The frame in the palm of a prosthetic hand ties four finger drives to the wrist. x points to the thumb, y to the back of the hand, z up from the coupling's end.

- Knuckles at x, y, z, with fan: (20.8, 6, 122) 3°; (2.4, 6, 122) 0°; (-16, 6, 116.5) -3.5°; (-34.4, 4, 109.5) -9.5°.
- Each drive is 8 mm wide, and 12 mm from 35 to 51 mm below its knuckle. Its back lies 12.5 mm behind the knuckle, with M2.5 threads 17 and 30 mm below it.
- Wrist plate: a flat at y = 15, z 23.5 to 31.5, M2.5 threads at x = ±10.5, z = 28.5. Below the flat, a slot from y = 15 to 18.1, 17 mm wide between its round ends and 5 mm deep.
- Circuit board: back face at y = 12.5, M2 screws at x, z = (±6.7, 35.7) and (1.3, 59.8). Its 6 mm key at (1.3, 52) passes through the frame.
- Shell of the hand: two bosses end on the frame's back at y = 21, with M2 screws into the frame at x, z = (-11, 57) and (11.5, 57). Two more, 5.4 mm thick, pass from back to front between the fingers at (11.3, 110) and (-23.4, 101.5). Below z = 31.5 the shell leaves a radius of 23.1 mm about the wrist's axis, x = y = 0.
- Loads: 300 N toward the back at z = 85; 300 N upward, 22 mm in front of the knuckles.
- 250 a year; mass matters.

The load on the palm decides the thickness. Just above the wrist plate, 300 N acts on a lever of about 53 mm. A rib 15 mm wide and 6 mm thick bears that with about 180 MPa, which suits 7075 and would overload a printed frame.

So the frame is one 6 mm plate, from y = 15 to 21, milled from front and back. Each drive lies in a cradle 8.1 mm wide, which fixes its fan angle. Behind it 2.5 mm remain for countersunk screws. The little finger's drive lies 2 mm further forward, so the back is stepped down there.

At the wrist a tongue, 3 mm thick beside the rib, lies on the flat with two screws. A tenon 13 mm wide and 3 mm thick stands in the slot with 0.1 mm of play, and helps the screws against tipping.

Three standoffs, 2.5 mm high, carry the board, and an 8 mm window lets its key through. The upper edge is cut back between the fingers to let the shell's two bosses pass, and to save mass.

The model, in build123d:

```python
"""Chassis."""

import math
from build123d import *

HIGH = (Align.CENTER, Align.CENTER, Align.MAX)
CUTTER_R, WIDE_CUTTER_R = 1.6, 2.1  # inside corners of milled pieces
M2_SCREW, M25_SCREW = (2, 2.2, 4.5), (2.5, 2.8, 5.6)
PITCH, ROW_X = 18.4, -6.8
FINGERS = {
    "index": (ROW_X + 1.5 * PITCH, 6, 122, 3, 41.5, 43.5),
    "middle": (ROW_X + 0.5 * PITCH, 6, 122, 0, 46, 45.5),
    "ring": (ROW_X - 0.5 * PITCH, 6, 116.5, -3.5, 41.5, 43.5),
    "little": (ROW_X - 1.5 * PITCH, 4, 109.5, -9.5, 32, 38.5),
}
KNUCKLE_W = 8
SPINE_BACK = 12.5
FOOT_Z = -45.2
MOUNT_Z = (-17, -30)  # two M2.5 threads in the block's back
CHASSIS_FRONT, CHASSIS_BACK, WAIST_W = 15, 21, 18.4
TONGUE_W, TONGUE_BOTTOM, TONGUE_TOP, RIB_W, WING_T = 28.4, 23.6, 32.2, 15, 3  # the tongue lies on a flat of the wrist plate
TENON_W = 13
TENON_BOTTOM = 18.6
TONGUE_SCREW_X = 10.5
TONGUE_SCREW_Z = 28.5
PRONG_W, PRONG_TOP, PRONG_T, PRONG_ROOT, CRADLE_BOTTOM = 10.4, -13.5, 2.5, -19, -33.5
CHANNEL_W, CHANNEL_BOTTOM, CHASSIS_STEP_X, CHASSIS_WAIST_Z = 12.4, -51.4, -24, 43
BOARD_Y = 12.5
BOARD_SCREWS, STANDOFF_R = [(-6.7, 35.7), (6.7, 35.7), (1.3, 59.8)], 2.5
KEY_AT = (1.3, 52)
KEY_WINDOW = 8
BACK_SCREWS = [(-11, 57), (11.5, 57)]


def polar(r, angle):
    return r * math.cos(math.radians(angle)), r * math.sin(math.radians(angle))


def heading(a, b):
    return math.degrees(math.atan2(b[1] - a[1], b[0] - a[0]))


def belt(*circles):
    """The face inside a band drawn anticlockwise round circles (x, y, r); a negative r is a hollow."""
    lines = []
    for (x0, y0, r0), (x1, y1, r1) in zip(circles, circles[1:] + circles[:1]):
        nx, ny = polar(1, heading((x0, y0), (x1, y1)) - math.degrees(math.acos((r0 - r1) / math.dist((x0, y0), (x1, y1)))))
        lines.append((Vector(x0 + r0 * nx, y0 + r0 * ny), Vector(x1 + r1 * nx, y1 + r1 * ny)))
    edges = []
    for (a, b), (c, _) in zip(lines, lines[1:] + lines[:1]):
        edges.append(Edge.make_line(a, b))
        if (c - b).length > 1e-6:
            edges.append(Edge.make_tangent_arc(b, b - a, c))
    return Face(Wire(edges))


def rounded(*corners):
    """The face inside a polygon of corners (x, y, radius), drawn anticlockwise."""
    circles = []
    for before, (x, y, r), after in zip(corners[-1:] + corners[:-1], corners, corners[1:] + corners[:1]):
        way = heading(before, (x, y))
        turn = (heading((x, y), after) - way + 180) % 360 - 180
        dx, dy = polar(math.copysign(r, turn) / math.cos(math.radians(turn / 2)), way + 90 + turn / 2)
        circles.append((x + dx, y + dy, math.copysign(r, turn)))
    return belt(*circles)


def facing(origin, normal, x_dir=None):
    return Location(Plane(origin, x_dir=x_dir, z_dir=normal))


def slab(x0, x1, y0, y1, z0, z1):
    return Solid.make_box(x1 - x0, y1 - y0, z1 - z0, Plane((x0, y0, z0)))


def countersink(screw, depth):
    """Cuts the hole of a countersunk screw at each current location, which lies on the face and looks out of it."""
    CounterSinkHole(screw[1] / 2, screw[2] / 2, depth, 90)


def tapped(diameter, depth):
    """Cuts a hole at each current location, which lies on the face and looks out of it."""
    Cylinder(diameter / 2, depth, align=HIGH, mode=Mode.SUBTRACT)


def knuckle(finger):
    x, y, z, fan = FINGERS[finger][:4]
    return Pos(x, y, z) * Rot(0, fan, 0)


FRONT_VIEW = Plane((0, 0, 0), (1, 0, 0), (0, -1, 0))  # sketches in x and z, looking at the palm


def on_finger(finger, x, z):
    """A point of that finger's drive, as x and z of the hand."""
    at = (knuckle(finger) * Pos(x, 0, z)).position
    return at.X, at.Z


def chassis_face():
    half, wing, side, names = WAIST_W / 2, TONGUE_W / 2, PRONG_W / 2, list(FINGERS)
    tongue = [(TENON_W / 2, TENON_BOTTOM, 1), (TENON_W / 2, TONGUE_BOTTOM, WIDE_CUTTER_R), (wing - 0.8, TONGUE_BOTTOM, 1), (wing, TONGUE_SCREW_Z, 4), (wing, TONGUE_TOP, 1.5), (half, TONGUE_TOP, WIDE_CUTTER_R)]
    corners = [*[(-x, z, r) for x, z, r in tongue[::-1]], *tongue, (half, CHASSIS_WAIST_Z, 10), (*on_finger("index", side, CHANNEL_BOTTOM + 2), 10)]
    for finger, after in zip(names, names[1:] + [None]):
        corners += [(*on_finger(finger, x, PRONG_TOP), 1) for x in (side, -side)]
        if after:
            drop = FINGERS[finger][2] - FINGERS[after][2]
            corners += [(*on_finger(finger, -side, PRONG_ROOT - drop), WIDE_CUTTER_R), (*on_finger(after, side, PRONG_ROOT), WIDE_CUTTER_R)]
    return rounded(*corners, (*on_finger("little", -side, FOOT_Z + 2), 10), (-half, CHASSIS_WAIST_Z + 3, 10))


def cradle_face(finger):
    """The seat of that finger's block, with a wider channel for its foot and gear case."""
    narrow, wide, bottom = KNUCKLE_W / 2 + 0.05, CHANNEL_W / 2, CHANNEL_BOTTOM - (20 if finger == "little" else 0)
    right, left = wide + (4 if finger == "index" else 0), wide + (4 if finger == "little" else 0)
    corners = [(-left, bottom, CUTTER_R), (right, bottom, CUTTER_R), (right, CRADLE_BOTTOM, CUTTER_R), (narrow, CRADLE_BOTTOM, 0.5), (narrow, 0, 2), (-narrow, 0, 2), (-narrow, CRADLE_BOTTOM, 0.5), (-left, CRADLE_BOTTOM, CUTTER_R)]
    return rounded(*[(*on_finger(finger, x, z), r) for x, z, r in corners])


def square_face(at, width, r):
    return rounded(*[(at[0] + i * width / 2, at[1] + k * width / 2, r) for i, k in ((-1, -1), (1, -1), (1, 1), (-1, 1))])


def standoff_faces():
    return [square_face(at, 2 * STANDOFF_R, 2) for at in BOARD_SCREWS]


def key_window_face():
    return square_face(KEY_AT, KEY_WINDOW, WIDE_CUTTER_R)


def wing_faces():
    """Beside its rib the tongue is stepped down, to lie inside the shell; below the rib it is stepped down to the tenon."""
    width = 20
    return [square_face(at, width, WIDE_CUTTER_R) for at in (*[(x * (RIB_W + width) / 2, TONGUE_TOP + 1.8 - width / 2) for x in (-1, 1)], (0, TONGUE_BOTTOM - width / 2))]


MOUNT_FRAMES = [knuckle(finger) * facing((0, SPINE_BACK + PRONG_T, z), (0, 1, 0)) for finger in FINGERS for z in MOUNT_Z]
TONGUE_FRAMES = [facing((x, CHASSIS_FRONT + WING_T, TONGUE_SCREW_Z), (0, 1, 0)) for x in (-TONGUE_SCREW_X, TONGUE_SCREW_X)]
LITTLE_BACK = FINGERS["little"][1] + SPINE_BACK + PRONG_T

with BuildPart() as chassis:
    extrude(FRONT_VIEW.offset(-CHASSIS_BACK) * chassis_face(), CHASSIS_BACK - CHASSIS_FRONT, dir=(0, -1, 0))
    for face in standoff_faces():
        extrude(FRONT_VIEW.offset(-CHASSIS_FRONT) * face, CHASSIS_FRONT - BOARD_Y, dir=(0, -1, 0))
    for face in wing_faces():
        extrude(FRONT_VIEW.offset(-CHASSIS_FRONT - WING_T) * face, 10, dir=(0, 1, 0), mode=Mode.SUBTRACT)
    for finger, (_, y, *_) in FINGERS.items():
        extrude(FRONT_VIEW.offset(-y - SPINE_BACK) * cradle_face(finger), 10, dir=(0, -1, 0), mode=Mode.SUBTRACT)
    add(slab(-50, CHASSIS_STEP_X, LITTLE_BACK, 30, 0, 120), mode=Mode.SUBTRACT)
    extrude(FRONT_VIEW * key_window_face(), CHASSIS_BACK, dir=(0, 1, 0), mode=Mode.SUBTRACT)
    with Locations(*MOUNT_FRAMES, *TONGUE_FRAMES):
        countersink(M25_SCREW, WING_T)
    with Locations(*[facing((x, CHASSIS_BACK, z), (0, 1, 0)) for x, z in BOARD_SCREWS + BACK_SCREWS]):
        tapped(M2_SCREW[0], CHASSIS_BACK - BOARD_Y)

result = chassis.part
```
